A rescue buoy has two opposite-handed propellers, each on its own motor. This is the right-handed one; 500 a year.

What it must do:
- 45 N at 4 m/s and about 3,100 rpm; 75 N at 1.5 m/s and about 2,400 rpm.
- Stay within the motor's 1.45 N m.
- Take 150 N of thrust, in sea water with sand and weed.

What it fits, with z = 0 at its forward face and z positive ahead:
- A rotor stem 30 mm across bears on that face.
- The shaft is 10 mm down to z = -50, then M8 to z = -68. Washers and locknut need 11.8 mm of the thread, and must clamp the propeller.
- A cross pin, 3 x 24 mm, sits in the shaft at z = -2 and drives it.
- A round guard of 142 mm bore surrounds it, with a grille at z = -70.

Pitch comes first: at 3,100 rpm, 85 mm gives 4.4 m/s, which leaves a tenth of slip at 4 m/s. For the tow I want a large disc, since slow water costs less power. Three blades, 120 mm across, leave 11 mm to the guard.

Twisted, cambered blades would take long to mill, and an investment casting gives them directly at this volume. A356 flows well and is light. The blades taper from about 4.5 mm at the root to 1.6 near the tip, with edges of 1.3 mm that the metal still fills, and 2 mm fillets at the hub.

The hub is 28 mm across and 54 long: longer than the shaft's 50 mm, so the nut clamps it, and short enough for the full nut. A slot across its forward face, 3.4 wide and 4.2 deep, takes the pin with 0.7 mm to spare below. The face therefore seats on the stem, and the pin only drives.

CAD program (CadQuery, mm):

```python
"""Starboard propeller."""

import math
import cadquery as cq

TAIL_D = 10
HUB_D = 28
HUB_H = 54
HUB_EDGE = 4
BLADE_DROP = 34
BLADES = 3
PITCH, CAMBER, BLADE_EDGE, BLADE_ROOT = 85, 0.03, 1.3, 2  # the camber is a share of the chord
BLADE_ROWS = [(10, -7, 7, 4.5), (19, -14, 14, 4.6), (28, -20, 18, 4.1), (37, -25, 20, 3.6), (46, -26, 17, 3.1), (53, -22, 10, 2.5), (57.5, -15, 2, 1.9), (59, -10, -3, 1.6)]  # radius, trailing edge, leading edge, thickness
PIN_SLOT_W = 3.4
PIN_SLOT_H = 4.2


def turned(profile):
    """The solid that a profile of (radius, z) gives about the z axis."""
    return cq.Workplane("XZ").polyline(profile).close().revolve(360, (0, 0, 0), (0, 1, 0))


def helix_z(x, y):
    return PITCH * math.atan2(y, x) / math.tau - BLADE_DROP


def blade_section(x, trailing, leading, thick):
    """A section along the helix, cambered toward the bow, with a land at each edge."""
    steep = math.hypot(1, PITCH / math.tau / x)
    arch, sides = CAMBER * steep * (leading - trailing), []
    for way in (1, -1):
        points = []
        for k in range(7):
            y, belly = trailing + (leading - trailing) * k / 6, 1 - (k / 3 - 1) ** 2
            points.append(cq.Vector(x, y, helix_z(x, y) + steep * (arch * belly + way * (BLADE_EDGE + (thick - BLADE_EDGE) * belly) / 2)))
        sides.append(points[::way])
    back, face = sides
    return cq.Wire.assembleEdges([
        cq.Edge.makeSpline(back),
        cq.Edge.makeLine(back[-1], face[0]),
        cq.Edge.makeSpline(face),
        cq.Edge.makeLine(face[-1], back[0]),
    ])


def propeller_casting():
    """Right-handed; z = 0 is the hub's forward face."""
    r = HUB_D / 2
    hub = turned([(0, -HUB_H), (r - HUB_EDGE, -HUB_H), (r, HUB_EDGE - HUB_H), (r, 0), (0, 0)])
    hub = hub.rotate((0, 0, 0), (0, 0, 1), 180 / BLADES)
    blade = cq.Solid.makeLoft([blade_section(*row) for row in BLADE_ROWS])
    blades = cq.Workplane("XY").newObject([
        blade.moved(cq.Location(cq.Vector(0, 0, 0), cq.Vector(0, 0, 1), 360 / BLADES * i))
        for i in range(BLADES)
    ])
    return hub.union(blades).faces("%CYLINDER").edges("%BSPLINE").fillet(BLADE_ROOT)


tail_bore = cq.Workplane("XY").circle(TAIL_D / 2).extrude(-HUB_H)
pin_slot = (
    cq.Workplane("XY", origin=(0, 0, -PIN_SLOT_H))
    .box(HUB_D + 2, PIN_SLOT_W, PIN_SLOT_H, centered=(True, True, False))
)

result = propeller_casting().cut(tail_bore).cut(pin_slot)
```
